Background: a robot's lower arm is balanced by two spring cans. In each, a piston squeezes the springs, and this part pulls the piston.

Requirements:
- It spans 456 mm between the flat face of a yoke outside the can and the flat nose of the piston inside.
- Yoke and piston each have an 11 mm hole on the part's axis, for an M10 screw.
- It slides through the can's end plate, which has a 25 mm bore for a plain bush to suit. Travel is about 135 mm in each cycle.
- Pull: 2.2 to 4.2 kN, never a push.
- The springs around it leave a free bore of 53 mm.
- It must come apart for a change of springs.
- Two per robot, so 300 a year; indoors, with some dust.

Since the rod only pulls, it needs little section; what matters is a straight, smooth surface for the bush. Bright-drawn C45 bar of 19.05 mm has that as delivered, so the cylinder is not machined. The bar is faced to 456 mm and gets an M10 thread, 22 mm deep, in each end.

19.05 mm leaves 4.5 mm of steel round each thread. There the section is π/4 × (19.05² - 10²) = 206 mm², and 4.2 kN gives 20 MPa. The M10 screws, with 58 mm² each, carry 72 MPa and are the weaker link, still lightly loaded. In a 25 mm bore, the diameter leaves room for a bush wall of about 3 mm.

The plain ends bear flat on yoke and piston, so the screws clamp them without play. With no head or shoulder, the rod draws out through its bush once the screws are out. Before either screw is loosened, the arm is set upright and the M12 jack screw in each can's far end plate is turned in against the piston, which takes the pull off the rod. Once the yoke is off, a press must hold that end plate while its nuts are undone, and then let plate, pistons and springs out slowly: the springs push with at least 2.2 kN in each can and would throw them. The piston's screw comes out last.

The model, in FreeCAD:

```python
"""Spring rod."""

import FreeCAD as App
import Part
from FreeCAD import Vector

PITCH = {3: 0.5, 4: 0.7, 5: 0.8, 6: 1, 8: 1.25, 10: 1.5, 12: 1.75, 16: 2, 20: 2.5, 25: 1.5, 32: 1.5, 40: 1.5, 45: 1.5}


def tapped_hole(face, into, d, depth):
    """The tool for a blind tapped hole from a point on a face. Blind taps are drilled on past their depth."""
    core = round(d - PITCH[d], 1) / 2
    full = depth + 2 * PITCH[d]
    thread = Part.makeCylinder(d / 2, depth + 0.5, face - into * 0.5, into)
    drill = Part.makeCylinder(core, full, face, into)
    return thread.fuse(drill)


SPRING_ROD = 19.05
YOKE_TO = 85
PISTON_AT = 553
PISTON_NOSE = 12
SPRING_ROD_L = PISTON_AT - PISTON_NOSE - YOKE_TO

piece = Part.makeCylinder(SPRING_ROD / 2, SPRING_ROD_L)

# end screws
piece = piece.cut(tapped_hole(Vector(0, 0, SPRING_ROD_L), Vector(0, 0, -1), 10, 22))
piece = piece.cut(tapped_hole(Vector(0, 0, 0), Vector(0, 0, 1), 10, 22))

result = piece.removeSplitter()
Part.show(result)
```
